- Purpose: to close the driven end of a belt case behind a robot's elbow, and to carry a small junction box.
- Datum: the driven pulley's axis, with y toward the motor negative. The case's flat rim ends at y = 43 and z = ±43, with 12 mm corners.
- M4 threads in the rim: (−42, ±38), (−8, ±38) and (20, ±38). The last four also hold the junction box's flange, which spans y = −18 to 30.
- Four cable leads pass on the axis, in a bush for a 17 mm hole.
- The motor, 60 mm square, stands beside the lid at y = −85, on a plate level with the rim. It slides 3 mm either way to tension the belt. A tongue of its plate closes the belt room as far as y = −44 and moves with it.
- The leads end in the junction box. For a belt change the box's two plugs are pulled, and lid and box must lift off together, on the leads' 15 mm of slack.
- 400 a year; welding dust.

The edge toward the motor decides the shape. The motor's side lies at y = −55 and can come to −52, so the lid ends at −51 and always leaves it 1 mm. The plate's tongue reaches under the lid by 7 mm, and still by 4 mm when the motor is slid fully away. The belt room therefore stays covered at any tension.

Elsewhere the lid follows the case's outline. It is a plain plate, laser-cut from 4 mm 5052-H32, tumbled and powder-coated.

Six 4.5 mm holes match the rim. Two screws hold the lid alone, so it can close the case before the junction box arrives; the other four go through box and lid together.

The 17 mm hole on the axis takes the bush. The leads pass through a closed hole into the junction box, so lid and box stay on them when they are lifted, and the belt is passed over both.

CAD program (OpenSCAD, mm):

```openscad
// Belt case lid. Its x and y are the y and z of the datum above; z = 0 lies on the case's rim.

$fn = 96;
eps = 0.01;

CLEAR_4 = 4.5;  // ISO 273 medium

// J4 belt case
CASE_FAR = 43;
CASE_HIGH = 86;
CASE_CORNER = 12;
CASE_LID = 4;

J4_PLATE_STEP = -52;  // the J4 motor's slide lies on a step of the case, and its tongue runs under the lid
LID_SCREWS = [for (z = [38, -38]) [-42, z]];
JUNCTION_SCREWS = [for (y = [20, -8], z = [38, -38]) [y, z]];  // box on the lid, where the wrist's harness begins
J4_TUBE_BORE = 17;

module case_outline(near, corner) {
    half = CASE_HIGH / 2;
    hull()
        for (way = [1, -1]) {
            translate([near + corner, way * (half - corner)])
                circle(r = corner);
            translate([CASE_FAR - CASE_CORNER, way * (half - CASE_CORNER)])
                circle(r = CASE_CORNER);
        }
}

module holed_plate(thickness, spots, d = CLEAR_4) {
    difference() {
        linear_extrude(thickness)
            children();
        for (spot = spots)
            translate([spot[0], spot[1], -eps])
                cylinder(d = d, h = thickness + 2 * eps);
    }
}

module lid() {
    difference() {
        holed_plate(CASE_LID, concat(LID_SCREWS, JUNCTION_SCREWS))
            case_outline(J4_PLATE_STEP + 1, 2);
        translate([0, 0, -eps])
            cylinder(d = J4_TUBE_BORE, h = CASE_LID + 2 * eps);
    }
}

lid();
```
